- **What it does:** joins two upright mast posts of a lift truck behind the inner mast, so that they can't spread or twist.
- **Datum:** the posts' rear faces for x, forward; truck's centreline for y; floor for z.
- **Posts:** rear faces at x = 0, from y = 370 to 417 on each side.
- **Moving inner mast:** between the posts its parts reach back to x = -70 as they pass.
- **Body:** its front wall stands at x = -190 when the mast is home.
- **Height:** z = 650 to 780 is free across the whole width.
- **Load:** a roller presses each post with 11 kN, 25 mm inside the middle of its web. That twists the post by 0.27 kN m.
- **Also carried:** two small hose brackets on the top face, at y = ±215.
- **Volume:** 150 a year.

The inner mast passes between the posts, so a straight bar from post to post is impossible. The tie has to go round behind it. I cut it as one flat U from 30 mm S355 plate, at z = 700 to 730. It needs no joint at the corners, where the twist has to pass.

The cross part lies from x = -165 to -75. Its front edge is 5 mm clear of the passing mast parts, and its rear edge is 25 mm from the body's wall. Two arms run forward to the posts, 47 mm wide like the faces that they are welded to.

The arms are the weakest section: 0.27 kN m on 30 × 47 mm is 24 MPa. The 90 mm deep cross part sees about 7, so stiffness is plentiful. The inner corners have a 12 mm radius against notches. The outer ones are rounded at 90 mm, as the metal there would carry next to nothing.

CAD program (build123d, mm):

```python
"""Post tie. Holds the posts from spreading. Here x runs from the truck's steering axis, so the posts' rear faces stand at x = 755."""

import math
from build123d import *

post_y, post_wall, post_groove, post_mid = (370, 417), 20, 78, 814  # the posts: channels, open toward the inner mast
post_tie_x, post_tie_z = (590, 680), (700, 730)
post_x = (post_mid - post_groove / 2 - post_wall, post_mid + post_groove / 2 + post_wall)
Z = Vector(0, 0, 1)


def plan_view(z):
    return Plane.XY.offset(z)


def mirrored(corners):
    """A plan outline from its left half."""
    return [*corners, *((x, -y, *r) for x, y, *r in corners[::-1] if y)]


def rounded_path(corners, closed=True):
    """Lines through corners (x, y), rounded where a corner is (x, y, radius)."""
    points, marks = [Vector(*c[:2]) for c in corners], []
    for k, corner in enumerate(corners):
        here, radius = points[k], corner[2] if len(corner) > 2 else 0
        if radius > 0:
            back, on = (points[k - 1] - here).normalized(), (points[(k + 1) % len(points)] - here).normalized()
            half = math.radians(back.get_angle(on)) / 2
            crown = here + (back + on).normalized() * radius * (1 / math.sin(half) - 1)
            marks.append((here + back * radius / math.tan(half), crown, here + on * radius / math.tan(half)))
        else:
            marks.append((here,))
    edges = []
    for k, mark in enumerate(marks):
        if len(mark) == 3:
            edges.append(Edge.make_three_point_arc(*mark))
        following = marks[(k + 1) % len(marks)][0]
        if (closed or k + 1 < len(marks)) and (following - mark[-1]).length > 1e-6:
            edges.append(Edge.make_line(mark[-1], following))
    return Wire(edges)


def shifted(corners, by, closed=True):
    """The same corners and radii, moved to the left of the way they run."""
    out, count = [], len(corners)
    for k, (x, y, *radius) in enumerate(corners):
        here = Vector(x, y)
        into = (here - Vector(*corners[k - 1][:2])).normalized() if closed or k else None
        on = (Vector(*corners[(k + 1) % count][:2]) - here).normalized() if closed or k + 1 < count else into
        into = on if into is None else into
        moved = here + Z.cross(into + on) * (by / (1 + into.dot(on)))
        out.append((moved.X, moved.Y, *(r - math.copysign(1, into.cross(on).Z) * by for r in radius)))
    return out


def counter_clockwise(corners):
    return corners if sum(a[0] * b[1] - b[0] * a[1] for a, b in zip(corners, [*corners[1:], corners[0]])) > 0 else corners[::-1]


class Outline(BaseSketchObject):
    """A face inside corners (x, y) or (x, y, radius), drawn in by inset."""

    def __init__(self, corners, inset=0, mode=Mode.ADD):
        corners = counter_clockwise(list(corners))
        super().__init__(Face(rounded_path(shifted(corners, inset) if inset else corners)), mode=mode)


with BuildPart() as tie:
    with BuildSketch(plan_view(post_tie_z[0])):
        Outline(mirrored([(post_tie_x[0], post_y[1], 90), (post_x[0], post_y[1]), (post_x[0], post_y[0]), (post_tie_x[1], post_y[0], 12)]))
    extrude(amount=post_tie_z[1] - post_tie_z[0])

result = tie.part
```
